Trays in a vacuum drying oven slide on pairs of rails, one on each side wall of the chamber.

- Chamber: 304 stainless, flat walls 300 mm apart, 300 deep from rim to back.
- The rails' front ends lie 29 mm behind the rim.
- Tray: 294 wide, 282 deep, flat underneath, lower edges rounded to R4. Pushed in, it touches the back.
- The door's gasket stands 1 mm in from each wall at the mouth. A tray must never touch it.
- Sample loads 250 wide have to pass between the rails.
- A tray carries a second shelf. With 5 kg on each and 1.1 kg of their own they weigh 11.1 kg, so 54 N a rail. They may be drawn out 120 mm unaided, which brings the load's centre from 159 mm behind the rim to 39.
- Water vapour, alcohol wipes, walls up to 150 °C.
- 16,000 rails a year.

A plain ledge would carry the tray but not steer it. Between bare walls it could wander 3 mm and catch the gasket. So the rail is an angle, 16 x 16 x 2, with its upright leg on the wall. The legs stand 296 apart and give the tray 1 mm each side, which keeps it 1 mm clear of the gasket. Pulled askew, it could touch only with less than about 70 mm still in the rails.

The ledges leave 300 - 32 = 268 mm for a 250 mm load. The inside corner is R2, so the tray's R4 edge does not ride up on it.

The rail is 260 long. With the tray drawn out 120 mm, the load's centre still lies 39 - 29 = 10 mm behind the rail's front end, so the tray does not tip. With the tray drawn out, the load gathers at the front end. If only 20 mm of ledge took it there, the stress would be 54 x 14 / (20 x 2² / 6) = 57 MPa, against a yield of about 140 at 150 °C.

304 welds to the chamber and bears vapour and alcohol. At 16,000 a year a small press tool to blank and bend it pays.

The part in FreeCAD (millimetres):

```python
"""Shelf rail. Its upright leg guides the tray, clear of the gasket's skirt."""

import math

import FreeCAD as App
import Part
from FreeCAD import Vector

LEDGE = 16
LEDGE_L = 260
LEDGE_T = 2


def point(x, z):
    """Point of the section, at the rail's low y end."""
    return Vector(x, -LEDGE_L / 2, z)


# Section of folded sheet, inner radius LEDGE_T
centre = 2 * LEDGE_T
outer_mid = centre - 2 * LEDGE_T * math.sqrt(0.5)
inner_mid = centre - LEDGE_T * math.sqrt(0.5)

section = Part.Wire([
    Part.makeLine(point(0, LEDGE), point(0, centre)),
    Part.Arc(point(0, centre), point(outer_mid, outer_mid), point(centre, 0)).toShape(),
    Part.makeLine(point(centre, 0), point(LEDGE, 0)),
    Part.makeLine(point(LEDGE, 0), point(LEDGE, LEDGE_T)),
    Part.makeLine(point(LEDGE, LEDGE_T), point(centre, LEDGE_T)),
    Part.Arc(point(centre, LEDGE_T), point(inner_mid, inner_mid), point(LEDGE_T, centre)).toShape(),
    Part.makeLine(point(LEDGE_T, centre), point(LEDGE_T, LEDGE)),
    Part.makeLine(point(LEDGE_T, LEDGE), point(0, LEDGE)),
])

rail = Part.Face(section).extrude(Vector(0, LEDGE_L, 0))

result = rail
Part.show(result)
```
